Two doors close each service opening of an outdoor generator. This is the left one, which closes last and is latched. It also lets in 1.5 m³/s of air, at about 3 m/s.

Datum: the opening's lower left corner, outer face. The opening is 1,270 mm high. Hinges: axis at x = 2.5, heights 135, 670 and 1,129 mm. The right door starts at x = 1,017, and its lip lies behind ours, 25.3 mm deep. At the hinge side, 6 mm foam sits on a lip 29 mm deep.

Two latches at x = 946, heights 134 and 1,180, have bodies of 100 mm and flanges of 126 mm. Near them, bolt heads rise 8 to 9 mm from sill and head, 9 to 24 mm inside.

Separate rain slats, 796 mm long, have a foot 23 mm high. Their tips stand 38 mm inside and 59 mm above the foot's lower edge. 800 doors a year.

The door is frame and air inlet in one. I laser-cut it from 2 mm DC01 and fold it, and powder-coat it with its slats on; 800 a year don't pay for large press tools.

Only the upright edges are folded, 25 mm deep. The hinge-side fold squeezes the foam from 6 to 4 mm. A fold along the bottom or top would hit the bolt heads there.

Seventeen slots, 812 mm long, open 0.5 m², which gives the 3 m/s. Between them stand 16 bars, 40 mm high at a pitch of 76.5 mm. A slat is spot-welded behind each, with its foot 18 mm above the bar's lower edge. Its tip then ends 0.5 mm above the next bar's lower edge and keeps rain from driving straight in, except through the lowest slot, a 7.5 mm strip between the top slat's tip and the opening's head, and 8 mm at each end of the slats.

The slots stop at x = 840. That leaves 174 mm of whole sheet for the latches' 126 mm flanges, with two 101 mm holes and four rivet holes round each.

The model, in FreeCAD:

```python
"""Latch door."""

import FreeCAD as App
import Part
from FreeCAD import Vector
from math import cos, radians, sin

Y = Vector(0, 1, 0)
SHEET = 2
WALL_H = 1270
DOOR_D = 25
DOOR_GAP = 4
HINGE_GAP = 5
BAR_Z = 38
BAR_H = 40
BAR_PITCH = 76.5
TALL_BARS = 16
SLOT_L = 812
SLOT_EDGE = 28
MEETING_X = 1014
LATCH_HOLE = 101
LATCH_RIVET_R = 57
TALL_LATCH_X = 946
TALL_LATCH_ZS = (134, 1180)
RIVET_HOLE = 4.3  # for rivets of 4, with room for the coat
CLEAR = 1  # how far cutters run past the sheet


def rounded_block(x0, x1, y0, y1, z0, z1, r):
    """A box with its two upright edges at y0 rounded."""
    block = Part.makeBox(x1 - x0, y1 - y0, z1 - z0, Vector(x0, y0, z0))
    edges = [e for e in block.Edges
             if abs(e.CenterOfMass.y - y0) < 1e-6 and abs(e.CenterOfMass.z - (z0 + z1) / 2) < 1e-6]
    return block.makeFillet(r, edges)


def channel(x0, x1, depth, t, z0, z1):
    """An upright U section with its back on y = 0; the bends have an inside radius of t."""
    outside = rounded_block(x0, x1, 0, depth, z0, z1, 2 * t)
    inside = rounded_block(x0 + t, x1 - t, t, depth + CLEAR, z0 - CLEAR, z1 + CLEAR, t)
    return outside.cut(inside)


def louvre_slots(x0, x1, bars, top):
    """The slots between a panel's bars; the first and the last run out at its edges."""
    edges = [0, *(BAR_Z + BAR_PITCH * n + rise for n in range(bars) for rise in (0, BAR_H)), top]
    return [Part.makeBox(x1 - x0, SHEET + 2 * CLEAR, z1 - z0, Vector(x0, -CLEAR, z0))
            for z0, z1 in zip(edges[::2], edges[1::2])]


def latch_holes(x, z):
    """The hole for a latch and those for its four rivets."""
    def hole(d, px, pz):
        return Part.makeCylinder(d / 2, SHEET + 2 * CLEAR, Vector(px, -CLEAR, pz), Y)

    holes = [hole(LATCH_HOLE, x, z)]
    for n in range(4):
        angle = radians(45 + 90 * n)
        holes.append(hole(RIVET_HOLE, x + LATCH_RIVET_R * cos(angle), z + LATCH_RIVET_R * sin(angle)))
    return holes


door = channel(HINGE_GAP, MEETING_X, DOOR_D, SHEET, DOOR_GAP, WALL_H - DOOR_GAP)
cutters = louvre_slots(SLOT_EDGE, SLOT_EDGE + SLOT_L, TALL_BARS, WALL_H)
for latch_z in TALL_LATCH_ZS:
    cutters += latch_holes(TALL_LATCH_X, latch_z)
door = door.cut(Part.makeCompound(cutters)).removeSplitter()

result = door
Part.show(result)
```
